This is the back skin of a guide robot's tower, 150 a year. It carries no load except a slap on the stop button, which a plate behind the skin spreads.

From the floor and tower centre, back towards +y: deck top at z 341; outline 418 mm wide at y 0, sides leaning in 3°, corners 56, back at y 222 crowned to 1,500. The top crests at z 1,254, is crowned to radius 1,800 across and falls to the back on radius 480; a 321 × 343 panel with 19.5 corners sits flush in it. The front skin shares a 1 mm seam at y 0.

The stop switch has a 22 mm barrel and a button 38 across and 25 high. It faces 45° up and back from y 193, z 1,067, and mustn't stand out. A hand grip, 116 × 66, shows at z 778. An 80 mm fan blows out at z 484; two speakers play at x ±65, z 900. Six posts with M4 threads wait at x ±135, z 380, 700 and 965.

Vacuum-formed ABS with a 3 mm wall fits the volume and an unloaded skin, and the leaning sides let the tool out.

The stop switch shapes the back. A recess 50 mm deep with 45° walls is formed into the skin, and the switch sits on its lower wall. The button's rim then reaches y 220, 2 mm inside the back. The walls' slope also releases from the tool. The hole is 25 mm for a 22 mm barrel, since the plate behind locates the switch.

The grip's window is 119 × 69, which leaves 1.5 mm all round for the scatter of a formed part. The six screw holes are 5.5 mm for M4 for the same reason, and are drilled square to the crowned face.

Air and sound pass through slots 5 mm wide at 11 mm pitch: seven of 80 mm at the fan, five of 56 mm at each speaker. The top edge has a 42 mm radius, so the sheet doesn't thin sharply there.

CAD program (build123d, mm):

```python
"""Rear cover."""

import math
from functools import cache
from build123d import *

HALF_W, FACE_R, CORNER_R = 209, 1500, 56
HALF_D = 222  # depth
DRAFT = 3  # the sides lean in from the seam
WALL = 3
GLUE = 0.15
SEAM = 0.5
COLLAR_GAP = 1.5
COVER_HOLE = 5.5
TOWER_Z = 341
HEIGHT = 1254
TOP_R, TOP_EDGE = 1800, 42
TOP_REAR_R = 480  # the top falls to the back
CAP_W = 322
CAP_L = 344
CAP_R = 20
SLOT_Z = 988
RELEASE_Z = 790
GRIP_W = 110
GRIP_BELOW = 42
FLAP_L = 43
FLAP_LIFT = 25
GRIP_ABOVE = FLAP_L * math.sin(math.radians(FLAP_LIFT))
GRIP_H, GRIP_Y = GRIP_ABOVE + GRIP_BELOW, (GRIP_ABOVE - GRIP_BELOW) / 2
CAMERA_DROP = 25
RECESS_Z = 1095
RECESS_W = 64
RECESS_LAND = 14
RECESS_DEPTH = 50
STOP_UP_SLOPE = 30
STOP_HOLE = 25
PROFILE = 20
FRAME = 135
FRAME_TOP = 1190
CROSS_ZS = (420, SLOT_Z + CAMERA_DROP + PROFILE / 2)
COVER_POST_ZS = (380, 700, 965)
STRAP_T = 2
FACE_POST_X = 110
TRAY_Z = CROSS_ZS[0] + PROFILE / 2
FAN_Z = 54
SPEAKER_X = 65
SPEAKER_Z = 900
VENT_W, VENT_PITCH = 5, 11
VENTS = [(x, z + VENT_PITCH * (k - (n - 1) / 2), length) for x, z, length, n in ((0, TRAY_Z + FAN_Z, 80, 7), (-SPEAKER_X, SPEAKER_Z, 56, 5), (SPEAKER_X, SPEAKER_Z, 56, 5)) for k in range(n)]
UP = (0, 0, 1)
FRONT = (0, -1, 0)
BACK = (0, 1, 0)
LEFT = (1, 0, 0)
LEAN = math.radians(DRAFT)


def aim(at, way, across=None):
    return Plane(origin=at, x_dir=across, z_dir=way).location


def on_face(x, z, side=-1, inset=0):
    """On the crowned front (-1) or back (1): z points out of the skin and y up."""
    turn = math.degrees(math.asin(x / FACE_R)) * -side
    return Rot(0, 0, 90 + 90 * side) * Pos(0, FACE_R - HALF_D, z) * Rot(0, 0, turn) * aim((0, inset - FACE_R, 0), FRONT, LEFT)


STOP_SEAT = on_face(0, RECESS_Z - RECESS_LAND / 2, 1, RECESS_DEPTH) * Rot(-45, 0, 0) * Pos(0, -STOP_UP_SLOPE)
POST_FEET = {1: (FRAME, FRAME + PROFILE / 2), -1: (FACE_POST_X, FRAME + PROFILE / 2 + STRAP_T)}


def post_pad(side):
    """Where a post of the front (-1) or rear (1) cover ends, seen from its foot."""
    x, y = POST_FEET[side]
    return aim((x, -y, 0), FRONT, LEFT).inverse() * on_face(x, 0, inset=WALL + GLUE)


def post_places(side):
    x, y = POST_FEET[side]
    return [aim((way * x, side * y, z), (0, side, 0), (way, 0, 0)) for z in COVER_POST_ZS for way in (1, -1)]


def rear_cover_screws():
    return [place * post_pad(1) * Pos(0, 0, WALL + GLUE) for place in post_places(1)]


def corner(inset):
    """Where the side begins at the seam, where it meets the corner's arc, and where that meets the crowned face."""
    sin, cos, start, reach = math.sin(LEAN), math.cos(LEAN), HALF_W - inset / math.cos(LEAN), FACE_R - CORNER_R
    px, py = start - (CORNER_R - inset) * cos, FACE_R - HALF_D - (CORNER_R - inset) * sin
    along = py * cos - px * sin
    run = math.sqrt(along**2 - px**2 - py**2 + reach**2) - along
    grow = (FACE_R - inset) / reach
    return (start, 0), (start - run * sin, run * cos), ((px - run * sin) * grow, (py + run * cos) * grow + HALF_D - FACE_R)


@cache
def plan(inset, side=0, past=20):
    """The outline from above; with side, the front (-1) or rear (1) half, run on past the seam."""
    seam, flank, face = corner(inset)
    if side:
        seam = (seam[0] + past * math.tan(LEAN), -past)
    with BuildSketch() as outline:
        with BuildLine():
            for s in [side] if side else [1, -1]:
                a, b, c, d, e, f = [(m * s * x, s * y) for m, row in ((1, (seam, flank, face)), (-1, (face, flank, seam))) for x, y in row]
                Line(a, b)
                RadiusArc(b, c, inset - CORNER_R)
                RadiusArc(c, d, inset - FACE_R)
                RadiusArc(d, e, inset - CORNER_R)
                Line(e, f)
                if side:
                    Line(f, a)
        make_face()
    return outline.sketch


def prism(sketch, z0, z1):
    with BuildPart() as body:
        extrude(Pos(0, 0, z0) * sketch, amount=z1 - z0, dir=UP)
    return body.part


@cache
def rounded(width, height, radius=None):
    with BuildSketch() as outline:
        RectangleRounded(width, height, radius) if radius else SlotOverall(width, height)
    return outline.sketch


def through_wall(sketch, x, z, side=-1):
    """A cutter through the front or back wall, along the pull of its forming tool."""
    return aim((x, 0, z), (0, side, 0), LEFT) * prism(sketch, HALF_D - 60, HALF_D + 20)


def beyond_seam(side, gap=SEAM):
    return Solid.make_box(600, 400, 1500, Plane((-300, gap if side > 0 else -400 - gap, -100)))


@cache
def sky(inset, front=TOP_R, rear=TOP_REAR_R):
    """All that lies above the crowned top."""
    axis = Axis((0, 0, HEIGHT - TOP_R), BACK)
    crown = lambda y, r: (y, HEIGHT - r + math.sqrt((r - inset) ** 2 - y * y))
    with BuildPart() as body:
        with BuildSketch(Plane.YZ):
            with BuildLine():
                a, crest, b = crown(-260, front), crown(0, front), crown(260, rear)
                if front == rear:
                    ThreePointArc(a, crest, b)
                else:
                    RadiusArc(a, crest, front - inset)
                    RadiusArc(crest, b, rear - inset)
                Polyline(b, (b[0], HEIGHT + 100), (a[0], HEIGHT + 100), a)
            make_face()
        revolve(axis=axis, revolution_arc=24)
    return body.part.rotate(axis, -12)


def dent(inset, width, height, depth, radius):
    """A recess in the skin with a flat floor and walls at 45 degrees."""
    grow = 2 * inset * math.tan(math.pi / 8)
    with BuildPart() as body:
        with BuildSketch(Plane.XY.offset(-depth - inset)):
            SlotOverall(width + grow, height + grow)
        extrude(amount=depth + inset + 2, taper=-45)
        fillet(body.faces().sort_by(Axis.Z)[0].edges(), radius + inset)
    return body.part


@cache
def tower_body(inset, side, z0):
    radius = TOP_R if side < 0 else TOP_REAR_R
    with BuildPart() as body:
        add(prism(plan(inset, side), z0, HEIGHT + 20))
        add(sky(inset, radius, radius), mode=Mode.SUBTRACT)
        fillet([e for e in body.faces().sort_by(Axis.Z)[-1].edges() if side * e.center().Y > 0], TOP_EDGE - inset)
        if side > 0:  # keeps the stop button inside the skin; it faces up at 45 degrees, so that a slap tips the robot less than a level push would
            add(on_face(0, RECESS_Z, 1) * dent(inset, RECESS_W + RECESS_LAND, RECESS_LAND, RECESS_DEPTH, 4), mode=Mode.SUBTRACT)
    return body.part


def grip_window():
    """The opening in the rear cover that the grip looks through."""
    out = WALL + COLLAR_GAP
    return rounded(GRIP_W + 2 * out, GRIP_H + 2 * out, 3 + out)


with BuildPart() as cover:
    add(tower_body(0, 1, TOWER_Z + SEAM) & beyond_seam(1))
    add(tower_body(WALL, 1, TOWER_Z - 20), mode=Mode.SUBTRACT)
    add(prism(rounded(CAP_W, CAP_L, CAP_R), FRAME_TOP, HEIGHT + 10), mode=Mode.SUBTRACT)
    add([through_wall(rounded(length, VENT_W), x, z, 1) for x, z, length in VENTS], mode=Mode.SUBTRACT)
    add(through_wall(grip_window(), 0, RELEASE_Z + GRIP_Y, 1), mode=Mode.SUBTRACT)
    with Locations(STOP_SEAT):
        Hole(STOP_HOLE / 2, 8)
    with Locations(*rear_cover_screws()):
        Hole(COVER_HOLE / 2, 8)

result = cover.part
```
